Each joint of a lunar digging arm has a worm wheel that drives a strain wave reducer. This shaft joins the two. Heights are from the wheel's middle, in mm.

- Carry the wheel: 8 bore, 7 long, with a keyway for a 2 x 2 x 6 key.
- Run in two ball bearings, 8 x 16 x 5, at -9.5 to -4.5 and 3.5 to 8.5.
- Carry the reducer's wave generator: 6 bore, from 15.5 to 25.5, with two M3 set screws 90 degrees apart at 23.25.
- Let a 3 mm sensor rod, which turns separately, pass along the axis.
- Go in from below with the wheel and lower bearing already on it, and slide through the upper bearing.
- Stay between -11 and 30.
- Transmit 1 N m at up to 70 rpm, in vacuum, from -40 to 60 °C.
- Eight are needed a year.

Everything on this shaft slides on from an end, so it steps down once, from 8 to 6 mm, and has one collar. The 1 mm collar, 10.6 mm across, separates wheel and lower bearing. Above it the 8 mm diameter runs on plain, so that the shaft can slide through the upper bearing.

It is turned from 303 stainless, which cuts cleanly and doesn't rust in storage. The key seat and two flats are then milled.

The 3.6 mm bore leaves the sensor rod 0.3 mm all round. It also limits the cuts: the key seat is 1.2 mm deep and leaves 1 mm of wall, and the flats are 0.3 mm deep and leave 0.9 mm. Even if the 6 mm end is taken as only 5.4 mm across, as if turned down all round to the depth of its flats, 1 N m gives a shear stress of about 1,000 / 25 = 40 MPa.

The step at 15.5 locates the generator from below, and a groove at 25.5 takes a standard 6 mm circlip above it. The flats give the set screws a positive grip.

The part in CadQuery (millimetres):

```python
"""Input shaft."""

from math import hypot
import cadquery as cq

LEAD_IN = 0.4
WHEEL_HUB = 10.6
WHEEL_LENGTH = 7
B688 = (8, 16, 5)
WAVE_BORE, WAVE_Z, WAVE_TOP, WAVE_END = 6, 15.5, 21, 25.5  # wave generator: bore, lower end, start of the hub that holds the set screws, upper end
SHAFT_BORE = 3.6
SHAFT_ENDS = (-10, 27.5)
SHAFT_COLLAR = 1
SHAFT_FLAT = 0.3
SHAFT_FLAT_WIDTH = 3
PARALLEL_KEY = (2, 6)
KEY_SEAT = 1.2
CIRCLIP = (5.7, 0.7, 0.8, 2.7, 1.3)  # DIN 471, size 6: groove, thickness, slot, lug, width


def chamfered(corners):
    """Points of a closed outline; a third number at a corner is its chamfer."""
    points = []
    for before, (u, v, *cut), after in zip(corners[-1:] + corners[:-1], corners, corners[1:] + corners[:1]):
        for p in (before, after) if cut else ():
            share = cut[0] / hypot(p[0] - u, p[1] - v)
            points.append((u + (p[0] - u) * share, v + (p[1] - v) * share))
        points += [] if cut else [(u, v)]
    return points


def half_section(corners):
    """The sketch of a turned piece, from (diameter, z[, chamfer])."""
    return cq.Workplane("XZ").polyline(chamfered([(d / 2, *rest) for d, *rest in corners])).close()


SET_SCREW_Z = (WAVE_TOP + WAVE_END) / 2


def input_shaft_section():
    """Its collar carries the wheel, and lies on the lower bearing; it slides in the upper one."""
    (low, high), d, collar, (floor, _, slot, *_) = SHAFT_ENDS, B688[0], -WHEEL_LENGTH / 2, CIRCLIP
    return [(SHAFT_BORE, low), (d, low, LEAD_IN), (d, collar - SHAFT_COLLAR), (WHEEL_HUB, collar - SHAFT_COLLAR), (WHEEL_HUB, collar), (d, collar), (d, WAVE_Z, LEAD_IN), (WAVE_BORE, WAVE_Z),
            (WAVE_BORE, WAVE_END), (floor, WAVE_END), (floor, WAVE_END + slot), (WAVE_BORE, WAVE_END + slot), (WAVE_BORE, high, LEAD_IN), (SHAFT_BORE, high)]


key_seat = (
    cq.Workplane("YZ")
    .workplane(offset=B688[0] / 2 - KEY_SEAT)
    .slot2D(PARALLEL_KEY[1], PARALLEL_KEY[0], 90)
    .extrude(KEY_SEAT)
)

# flats for the set screws
flats = (
    cq.Workplane("XY", origin=(0, 0, SET_SCREW_Z - SHAFT_FLAT_WIDTH / 2))
    .polarArray(WAVE_BORE / 2, 0, 90, 2)
    .rect(2 * SHAFT_FLAT, WAVE_BORE)
    .extrude(SHAFT_FLAT_WIDTH)
)

shaft = (
    half_section(input_shaft_section())
    .revolve(360, (0, 0, 0), (0, 1, 0))
    .cut(key_seat)
    .cut(flats)
)

result = shaft
```
